This part carries the steered drive wheel of a driverless stacker and moves up and down with it. Datum: steering axis, x right, y to the rear.

- Slewing bearing on top: outer ring 240 mm, twelve M8 screws on 217 mm. A 165 mm hub turns directly below it.
- Steering reducer: 80 mm pilot at (170, 0), four M6 on 100 mm. Its pinion meshes with a gear on the steering axis.
- Angle encoder: 36 mm pilot at (-157, -65), four M5 on a 52 mm square turned by 22.5°, geared to the same wheel.
- Guide sleeves, 52 mm, pass through at (205, -95) and (-205, 95). An 84 mm spring round each presses down with 2.0 kN.
- Two M8 stop screws at radius 128 mm, ±75° from x; two M12 switches at radius 132 mm, ±82°.
- The wheel pushes up with 4.8 kN.
- A wall stands at y = 160.

Gear mesh and bearing depend on three seats lying true to each other, while the sleeves have to be welded in. I therefore laser-cut the plate from 15 mm S355, weld the sleeves, and only then mill all three seats in one clamping. Four plain holes take the clamps.

The bearing sits in a recess 240.05 mm across and 2 mm deep, over a 190 mm bore that clears the turning hub. The reducer's 80 mm pilot starts 10 mm outside that recess. Each seat has a 0.5 mm lead-in.

The outline is 496 × 300 mm. It reaches just past the springs, and its two other corners are cut back.

The springs bend the ring beside the bore. About 1.98 kN × 157 mm = 311 N m acts on two strips, 140 mm wide together and 13 mm thick at the recess. That is 79 MPa, which leaves room for braking.

The model, in FreeCAD:

```python
"""Drive plate."""

import math
import FreeCAD as App
import Part
from FreeCAD import Vector

SIDES = (-1, 1)
CLEAR = {3: 3.4, 4: 4.5, 5: 5.5, 6: 6.6, 8: 9, 10: 11, 12: 13.5, 16: 17.5}  # ISO 273 medium
LEAD_IN = 0.5  # chamfer at the mouth of a close bore
MODULE = 2.5
RING_TEETH = 112
PINION_TEETH = 24
PINION_X = MODULE * (RING_TEETH + PINION_TEETH) / 2
SWING_T = 15
SWING_RECESS = 2
SWING_BORE = 190
SLEW_D = 240
SLEW_OUTER_PCD = 217
REDUCER_PILOT = 80
REDUCER_PCD = 100
STOP_R, STOP_ANGLE, LIMIT_R, LIMIT_ANGLE = 128, 75, 132, 82  # a screw head on the wheel's gear, at -x with the wheel straight ahead, trips a switch from 95 degrees of steering on, and stays under it up to the stop at 99
ANGLE_ENCODER_AT = 202.5
ANGLE_PILOT = 36
ANGLE_PITCH = 52
SLEEVE_D = 52
SPRING_X = 205
SPRING_Y = 95
SPRING_D = 84


def ring(count, diameter, start=0):
    """Points on a pitch circle."""
    return [polar(diameter / 2, start + 360 * k / count) for k in range(count)]


def polar(radius, angle):
    return radius * math.cos(math.radians(angle)), radius * math.sin(math.radians(angle))


def shifted(spots, u, v):
    return [(a + u, b + v) for a, b in spots]


def outline(*corners):
    """A plate from its corners; a third number rounds that corner."""
    points = [Vector(x, y, 0) for x, y, r in corners]
    solid = Part.Face(Part.makePolygon(points + points[:1])).extrude(Vector(0, 0, SWING_T))
    for x, y, r in corners:
        middle = Vector(x, y, SWING_T / 2)
        solid = solid.makeFillet(r, [e for e in solid.Edges if e.CenterOfMass.distanceToPoint(middle) < 0.01])
    return solid


def holes(diameter, spots):
    return bore(diameter, 0, SWING_T, spots)


def bore(diameter, start, end, spots=((0, 0),)):
    """Cylinders at these points, between two heights."""
    return [Part.makeCylinder(diameter / 2, abs(end - start), Vector(u, v, min(start, end))) for u, v in spots]


def lead_in(diameter, level, way, spots=((0, 0),)):
    """Chamfers the mouth of a bore that runs up (1) or down (-1) from this level."""
    radii = (diameter / 2 + LEAD_IN, diameter / 2)[::way]
    base = min(level, level + way * LEAD_IN)
    return [Part.makeCone(*radii, LEAD_IN, Vector(u, v, base)) for u, v in spots]


SLEW_OUTER = ring(12, SLEW_OUTER_PCD, 15)
REDUCER_SCREWS = ring(4, REDUCER_PCD, 45)
STEER_STOPS, STEER_LIMITS = [polar(STOP_R, s * STOP_ANGLE) for s in SIDES], [polar(LIMIT_R, s * LIMIT_ANGLE) for s in SIDES]
ANGLE_ENCODER, ANGLE_SCREWS = polar(PINION_X, ANGLE_ENCODER_AT), [(u * ANGLE_PITCH / 2, v * ANGLE_PITCH / 2) for u in SIDES for v in SIDES]
ON_ANGLE_ENCODER = App.Placement(Vector(*ANGLE_ENCODER, 0), App.Rotation(Vector(0, 0, 1), ANGLE_ENCODER_AT))
ANGLE_HOLES = [tuple(ON_ANGLE_ENCODER.multVec(Vector(u, v, 0)))[:2] for u, v in ANGLE_SCREWS]
FIXTURE_HOLES = [(s * x, s * y) for x, y in ((130, 115), (115, -115)) for s in SIDES]  # clamp the drive plate on the mill
SPRING_SPOTS = [(s * SPRING_X, -s * SPRING_Y) for s in SIDES]

edge = SPRING_X + SPRING_D / 2 + 1
corners = [(edge, -150, 45), (edge, 30, 50), (150, 150, 50)]
plate = outline(*corners, *[(-x, -y, r) for x, y, r in corners])
plate = plate.cut(
    holes(SWING_BORE, [(0, 0)])
    + holes(REDUCER_PILOT, [(PINION_X, 0)])
    + holes(ANGLE_PILOT, [ANGLE_ENCODER])
    + holes(5, ANGLE_HOLES)
    + holes(SLEEVE_D + 0.3, SPRING_SPOTS)
    + holes(8, SLEW_OUTER + STEER_STOPS)
    + holes(12, STEER_LIMITS)
    + holes(CLEAR[8], FIXTURE_HOLES)
    + holes(6, shifted(REDUCER_SCREWS, PINION_X, 0))
)
plate = plate.cut(bore(SLEW_D + 0.05, SWING_T, SWING_T - SWING_RECESS))
plate = plate.cut(
    lead_in(SLEW_D + 0.05, SWING_T, -1)
    + lead_in(REDUCER_PILOT, SWING_T, -1, [(PINION_X, 0)])
    + lead_in(ANGLE_PILOT, SWING_T, -1, [ANGLE_ENCODER])
)

result = plate.removeSplitter()
Part.show(result)
```
